- Inner, fixed length of a spraying drone's rear arm, between the centre frame and a folding hinge. It also carries two aerials.
- All positions run from the inner end.
- Two clamps, bored 40 mm and 8 mm wide, grip it at 8 and 66 mm. An upright M4 bolt passes through the inner clamp and the tube.
- The hinge's spigot, 35.8 mm across, enters 40 mm deep from the outer end and shoulders there, 181 mm out. It has an M3 thread on its underside at 149 mm.
- One aerial stands above the tube and one hangs below, both at 118 mm. Each sends a 1.8 mm coaxial lead into the tube, beside a wiring loom about 9 mm thick.
- Rotor lift: up to 110 N, acting at 561 mm.
- Outdoors, with spray and washing. Cost counts for more than the last grams.
- 2,000 a year.

Clamps and spigot set the tube at 40 mm outside and 36 mm inside, which leaves 0.1 mm all round the spigot for adhesive. Rolled phenolic laminate tube comes in this form and costs far less than carbon. It is sawn to 181 mm and drilled in a jig. That leaves bare edges, where this laminate soaks up spray and wash water, swells and loses strength. So both ends and the walls of all the holes are brushed with epoxy varnish, which cures before the tube is fitted. Bolt and screw have at least 0.2 mm all round in their holes, enough for a thin coat. The outer 40 mm of the bore stays free of varnish, because the spigot's adhesive needs its 0.1 mm and the bare laminate there.

The holes are the real choice, because they weaken a bending tube. The 4.5 mm bolt hole sits at the inner clamp, where the bending has run out. The 3.4 mm screw hole pierces only the lower wall, over the hinge's spigot.

The aerial leads need a 6 mm hole through top and bottom at 118 mm, right in the most stressed fibres. There, 110 N × 443 mm = 49 N m acts on the drilled section and gives 28 MPa. The undrilled tube at the outer clamp sees 25 MPa. The hole edges see more than the average, so this is the section to proof-load first.

The part in CadQuery (millimetres):

```python
"""Rear stub."""

import cadquery as cq

M3_CLEAR = 3.4
M4_CLEAR = 4.5
SEAT_XS = (102, 160)
STUB_D = 40
TUBE_WALL = 2
STUB_FROM = 94
STUB_TO = 275
STUB_SCREW_X = 243
COAX_HOLE = 6
ANTENNA_X = 212


def cross_hole(d, x):
    return cq.Workplane("XY").center(x, 0).circle(d / 2).extrude(STUB_D, both=True)


antenna = True

# both ends and all the holes are sealed with epoxy varnish
part = (
    cq.Workplane("YZ")
    .circle(STUB_D / 2)
    .circle(STUB_D / 2 - TUBE_WALL)
    .extrude(STUB_TO - STUB_FROM)
)
part = part.cut(cross_hole(M4_CLEAR, SEAT_XS[0] - STUB_FROM))
part = part.cut(
    cq.Workplane("XY")
    .center(STUB_SCREW_X - STUB_FROM, 0)
    .circle(M3_CLEAR / 2)
    .extrude(-STUB_D)
)
if antenna:  # ways for the coaxial leads
    part = part.cut(cross_hole(COAX_HOLE, ANTENNA_X - STUB_FROM))

result = part
```
